The sloping top pane of a grill's guard rests on the side panes. Its front edge lies just behind a steel rail and needs something to stop it lifting when the guard is wiped or knocked from below. Two per guard, 6,000 a year.

The datum is the rail's top rear edge. The rail is 30 mm from front to rear and 15 mm high, with a 3.2 mm pilot hole for a 4.2 mm tapping screw in the middle of its top face. The glass is 3 mm thick, weighs 1.28 kg and begins 1 mm behind the rail. Its upper face, extended to the rail, is 11.9 mm below the datum and falls 15° to the rear. A silicone pad, 8 mm across and 1 mm thick, lies on it, centred 9.5 mm behind the rail.

The operator sees this part and wipes over it.

The clip has to reach from the rail's top down to glass that starts lower and slopes away. A small strip with two bends does it: flat on the rail, down its rear face for 10.9 mm, then rearward at the glass's 15°.

The last leg reaches 14 mm behind the rail and covers the whole pad, so metal never touches glass. Its height is set so that it just meets the pad: 3 mm of glass and 1 mm of silicone, measured square to the slope. The clip therefore retains the edge without loading it.

I use stainless 304, 0.8 mm thick and 10 mm wide. The pane rests on the side panes, so the clip sees only knocks. It is laser cut, bent, tumbled and polished to match the rail.

The screw hole is 4.5 mm, 15 mm ahead of the first bend, over the rail's pilot hole. The front end is rounded with 4.5 mm radii so that a cloth does not catch. The rear end, over the glass, has 2 mm radii, because a cloth wiped up the pane can catch on square corners there. The pad stays covered.

CAD program (FreeCAD, mm):

```python
"""Pane clip.

The origin is the screw hole's centre on the rail's top face, 15 mm ahead of
the datum, the rail's top rear edge; y points to the rear and z up.
"""

from math import cos, radians, sin, tan
import FreeCAD as App
import Part
from FreeCAD import Vector

SHEET_T = 0.8
CLEAR = 4.5
TUBE_W = 15
TUBE_D = 30
GLASS_T = 3
SLOPE = 15
PAD_T = 1

back, glass = TUBE_D / 2, (GLASS_T + PAD_T) / cos(radians(SLOPE)) - TUBE_W
tip = (back + 14, glass - 14 * tan(radians(SLOPE)))

# Sharp corners of the sheet's other side
outer = back + SHEET_T
inner_glass = glass + SHEET_T * tan(radians((90 - SLOPE) / 2))
far_tip = (tip[0] + SHEET_T * sin(radians(SLOPE)), tip[1] + SHEET_T * cos(radians(SLOPE)))


def fillet_at(shape, radius, midpoints):
    """Fillet the edges that have these midpoints."""
    edges = [
        e for e in shape.Edges
        if any(e.CenterOfMass.distanceToPoint(p) < 0.001 for p in midpoints)
    ]
    return shape.makeFillet(radius, edges)


profile = [
    (-6, 0), (back, 0), (back, glass), tip,
    far_tip, (outer, inner_glass), (outer, SHEET_T), (-6, SHEET_T),
]
points = [Vector(-5, y, z) for y, z in profile]
clip = Part.Face(Part.makePolygon(points + points[:1])).extrude(Vector(10, 0, 0))

# Bends, with an inside radius of SHEET_T
for y, z, radius in [
    (back, 0, SHEET_T),
    (outer, SHEET_T, 2 * SHEET_T),
    (outer, inner_glass, SHEET_T),
    (back, glass, 2 * SHEET_T),
]:
    clip = fillet_at(clip, radius, [Vector(0, y, z)])

clip = fillet_at(clip, 4.5, [Vector(x, -6, SHEET_T / 2) for x in (-5, 5)])
end_y, end_z = (tip[0] + far_tip[0]) / 2, (tip[1] + far_tip[1]) / 2
clip = fillet_at(clip, 2, [Vector(x, end_y, end_z) for x in (-5, 5)])  # rear corners, over the glass
clip = clip.cut(Part.makeCylinder(CLEAR / 2, SHEET_T + 2, Vector(0, 0, -1)))

result = clip
Part.show(result)
```
